A punch press stand needs this leg at its front right corner, as the operator sees it, and again at the corner diagonally opposite, which makes 400 a year for dry shops with concrete floors. From the leg's outer corner on the floor, its outer edge leans 12.5° toward the back and 9.5° to the left; it joins a 48 mm square foot plate on the floor, and a 55 mm square cap whose underside is 528 mm up and whose centre lies 141 mm back and 116 mm left. Two level 16 mm tie rods pass through it, one running front to back, 50 mm left and 146 mm up, the other running across, 46 mm back and 94 mm up, each with a 35 mm square taper plate under its inner nut; the worst load is 1.7 kN down, from a quarter of 270 kg and a 700 N pull 1.66 m above the floor.

Each tie rod needs a flat face that looks roughly along it, and the two rods cross at right angles. An angle section gives both faces in one bar, so the leg is 50 x 5 mm angle in S235, sawn and drilled.

Load doesn't set the section: 1,700 N on 475 mm² is under 4 MPa. Bending adds more, since the leg leans 147 mm over its height and takes a quarter of the 700 N pull sideways. Even held at one end only, it would see 1,700 × 147 + 175 × 528 = 342,000 N mm, which on a least section modulus of 2,260 mm³ is about 151 MPa. That makes 155 MPa in all, against a yield of 235 MPa.

The taper plates set the section, since a 50 mm flange leaves 45 mm inside for a 35 mm plate. The angle must be the sharp-cornered kind with a square root, as drawn: each plate's edge lies against the other flange, and the 7 mm root radius of ordinary rolled angle would hold the plate off its seat.

The leg leans both ways, so both ends are sawn at a compound angle. They then lie level, one on the floor beside the foot plate and the other flat under the cap, ready for welding.

The rod holes are drilled square to the flanges, which is simple, but the rods pass at a slant. At 12.5° a 16 mm rod needs 16 / cos 12.5° + 5 × tan 12.5° = 17.5 mm, so the holes are 18 mm.

The model, in build123d:

```python
"""Leg right, drawn along its own length: the origin is its outer corner on the floor, Z runs up its outer edge,
X along the flange toward the back and Y along the flange to the left. Feet and rods are placed from the stand's middle."""

import math
from build123d import *

STAND_Z = 550
RAIL_T = 6
LEG, LEG_T = 50, 5
FEET_X, FEET_Y = 300, 275  # the legs' outer corners on the floor
LEG_LEAN_X, LEG_LEAN_Y = 12.5, 9.5
LEG_CAP_T = 16
ROD_HOLE = 18
LONG_ROD_Y = 225
LONG_ROD_Z = 146
SHORT_ROD_X = 254
SHORT_ROD_Z = 94
UP = (Align.CENTER, Align.CENTER, Align.MIN)
X, Y, Z = Vector(1, 0, 0), Vector(0, 1, 0), Vector(0, 0, 1)


def boss(at, along, d, length, mode=Mode.ADD):
    with Locations(Plane(at, z_dir=along)):
        Cylinder(d / 2, length, align=UP, mode=mode)


def drill(at, along, d, depth):
    boss(at, along, d, depth, Mode.SUBTRACT)


LEG_AXIS = Vector(math.tan(math.radians(LEG_LEAN_X)), math.tan(math.radians(LEG_LEAN_Y)), 1)
LEG_PLANE = Plane((-FEET_X, -FEET_Y, 0), x_dir=X.rotate(Axis.Y, LEG_LEAN_X), z_dir=LEG_AXIS)  # the front right leg, as it stands
LEG_TOP_Z = STAND_Z - RAIL_T - LEG_CAP_T
RODS = {"long": (Axis((0, -LONG_ROD_Y, LONG_ROD_Z), X), LEG_PLANE.x_dir), "short": (Axis((-SHORT_ROD_X, 0, SHORT_ROD_Z), Y), LEG_PLANE.y_dir)}


def rod_seat(rod, depth):
    """Where a tie rod's axis lies so deep in that leg's flange."""
    axis, normal = RODS[rod]
    return axis.position + axis.direction * (((LEG_PLANE.origin - axis.position).dot(normal) + depth) / axis.direction.dot(normal))


def angle_section(leg, wall):  # square toes and root
    with BuildSketch(mode=Mode.PRIVATE) as section:
        Polygon((0, 0), (leg, 0), (leg, wall), (wall, wall), (wall, leg), (0, leg), align=None)
    return section.sketch


with BuildPart() as leg:
    extrude(angle_section(LEG, LEG_T), amount=STAND_Z + LEG)
    level = LEG_PLANE.to_local_coords(LEG_PLANE.origin + Z)
    split(bisect_by=Plane((0, 0, 0), z_dir=level))
    split(bisect_by=Plane(level * LEG_TOP_Z, z_dir=level), keep=Keep.BOTTOM)
    for rod, along in (("long", X), ("short", Y)):
        drill(LEG_PLANE.to_local_coords(rod_seat(rod, LEG_T / 2)) - along * LEG_T, along, ROD_HOLE, 2 * LEG_T)

result = leg.part
```
